Two 6 x 15 x 5 mm ball bearings carry the rotor shaft of a drone motor. Their inner rings must be held 11 mm apart, face to face, while a screw on the shaft's end clamps the stack with about 1.5 kN. Everything clamped turns at up to 4,500 rpm.

Measure from the lower bearing's upper face. The shaft is 6 mm. The inner rings are 8.9 mm outside, and the outer rings, which stand still, begin at 9.4 mm. The housing round the gap has a 13 mm bore from 0 to 10.1 mm; above that lies a wave washer with a 12 mm hole.

Mind the assembly: both bearings and this part go in first, and the shaft is pushed up through them afterwards, blind. Its end has a 0.6 mm chamfer. 400 a year.

Left loose between the bearings, a plain sleeve would drop to one side and the shaft would butt against its end. So this one has a collar in the middle, 12.4 mm across and 3 mm long. In the 13 mm bore it can sit at most 0.3 mm off centre, which the shaft's chamfer and the sleeve's own 0.3 mm one take up. Once clamped, the collar turns free of the housing.

The ends are 8 mm across for 4 mm each. They press on the inner rings only, 0.7 mm clear of the outer ones, and the upper one passes through the wave washer. The bore is 6.1 mm, an easy slide on the shaft.

At each chamfered end the ring has 15 mm², so 1.5 kN gives 100 MPa, well within 6061-T6. The part is turned and parted from bar, then faced to 11 mm, the one length that matters. Tumbling takes off the burrs.

The part in CadQuery (millimetres):

```python
"""Bearing spacer."""

import cadquery as cq

BEARING_D, BEARING_W, SHAFT_D, BEARING_ZS = 15, 5, 6, (-31, -47)  # bearing 696

SPACER_D, SPACER_BORE, SPACER_L, SPACER_END = 8, SHAFT_D + 0.1, BEARING_ZS[0] - BEARING_ZS[1] - BEARING_W, 4
SPACER_COLLAR = BEARING_D - 2.6  # keeps it in the middle of the tube until the shaft is in

collar = cq.Workplane("XY", origin=(0, 0, SPACER_END)).circle(SPACER_COLLAR / 2).extrude(SPACER_L - 2 * SPACER_END)

spacer = (
    cq.Workplane("XY")
    .circle(SPACER_D / 2)
    .extrude(SPACER_L)
    .union(collar)
    .faces(">Z")
    .workplane(origin=(0, 0, SPACER_L))
    .hole(SPACER_BORE)
    .edges("%CIRCLE")
    .edges(cq.selectors.RadiusNthSelector(0))
    .chamfer(0.3)
)

result = spacer
```
